A millimetre-wave radar that looks all round stands on the nose of a farm drone and needs a weatherproof sleeve that it can see through. Heights count from the nose's flat top, which offers a seat 124 mm across. The radar's base is 107.9 mm across at 0, narrows by 1° a side and is 14 mm high. Its body is 92 mm across up to 154 mm. Above that, the edges of four cameras reach 48.6 mm from the axis. The sleeve is lowered over all this once the radar is in place. A cap, 106.3 mm across outside and 102.3 mm inside, closes the top at 164 mm. Sun, rain and hosing are constant, and 20,000 are built a year.

ASA lets radar waves through and stands up to sunlight, and it moulds well as a tapered sleeve on a single core. The 1° draft that the core needs matches the taper of the radar's base, so the sleeve settles on it with an even gap of about 0.05 mm for glue.

The wall is 2 mm round the radar's base and 3.5 mm from 18 mm up. Outside, it narrows from 112 mm to 106.3 mm, flush with the cap. At the top it steps in to a 3 mm spigot that centres the cap.

The 3.5 mm suit the radar's wavelength. A wall reflects least when it is a whole number of half wavelengths thick, and in ASA, at a permittivity of about 2.8, half a wavelength is 1.16 mm at 77 GHz and 3.7 mm at 24 GHz. So 2 mm all the way up would throw back about 15% of the power at 77 GHz, or 22% at 24 GHz, at each pass. 3.5 mm is three half wavelengths at 77 GHz and nearly one at 24 GHz, and throws back about 1% at most, whichever of the two bands the radar uses. The extra 1.5 mm lies inside, above the radar's base, where there is room. It costs about 75 g, and the wall takes about three times as long to cool in the mould as 2 mm would.

The spigot's bore is the narrowest place. It is 97.9 mm wide, so it passes the cameras' edges with about 0.4 mm to spare. At the bottom a foot, 118 mm across and 1.6 mm thick, widens the seat on the nose.

CAD program (build123d, mm):

```python
"""Radome."""

import math
from functools import cache
from build123d import *

def slope(degrees):
    return math.tan(math.radians(degrees))


DRAFT = 1
SKIN = 2
RADAR_WALL = 3.5  # three half wavelengths in ASA at 77 GHz, nearly one at 24 GHz
TOWER_D = 112
TOWER_HIGH = 164
TOWER_FOOT = 3


def outline(corners, plane=Plane.XY):
    """A sketch through corners (x, y) or (x, y, radius)."""
    if sum(a[0] * b[1] - a[1] * b[0] for a, b in zip(corners, [*corners[1:], corners[0]])) < 0:
        corners = corners[::-1]
    points, arcs = [Vector(c[0], c[1]) for c in corners], []
    for k, (p, corner) in enumerate(zip(points, corners)):
        r = corner[2] if len(corner) > 2 else 0
        a, b = (points[k - 1] - p).normalized(), (points[(k + 1) % len(points)] - p).normalized()
        half = math.acos(max(-1, min(1, a.dot(b)))) / 2
        arcs.append((p + a * r / math.tan(half), p + (a + b).normalized() * (r / math.sin(half) - r), p + b * r / math.tan(half)) if r else (p,))
    edges = []
    for arc, following in zip(arcs, arcs[1:] + arcs[:1]):
        if len(arc) > 1:
            edges.append(Edge.make_three_point_arc(*arc))
        if (arc[-1] - following[0]).length > 1e-6:
            edges.append(Edge.make_line(arc[-1], following[0]))
    return plane * Face(Wire(edges))


def spin(corners, plane=Plane.XY, mode=Mode.ADD):
    """Revolves a sketch of (r, z) about the plane's axis."""
    revolve(outline(corners, Plane(plane.origin, plane.x_dir, -plane.y_dir)), Axis(plane.origin, plane.z_dir), mode=mode)


TOWER_TOP_R = TOWER_D / 2 - TOWER_HIGH * slope(DRAFT)


@cache
def make_radome():
    r = TOWER_D / 2
    with BuildPart() as p:
        spin([(r + TOWER_FOOT, 0), (r + TOWER_FOOT - 0.1, 1.6), (r - 4 * slope(DRAFT), 4, 3), (TOWER_TOP_R, TOWER_HIGH), (TOWER_TOP_R - SKIN - 0.1, TOWER_HIGH), (TOWER_TOP_R - SKIN - 0.2, TOWER_HIGH + 3), (TOWER_TOP_R - 4.2, TOWER_HIGH + 3),
              (TOWER_TOP_R - 4.1, TOWER_HIGH - SKIN), (r - RADAR_WALL - (TOWER_HIGH - SKIN) * slope(DRAFT), TOWER_HIGH - SKIN),
              (r - RADAR_WALL - 18 * slope(DRAFT), 18), (r - SKIN - 15 * slope(DRAFT), 15), (r - SKIN, 0)])  # it thickens just above the radar's base
    return p.part


result = make_radome()
```
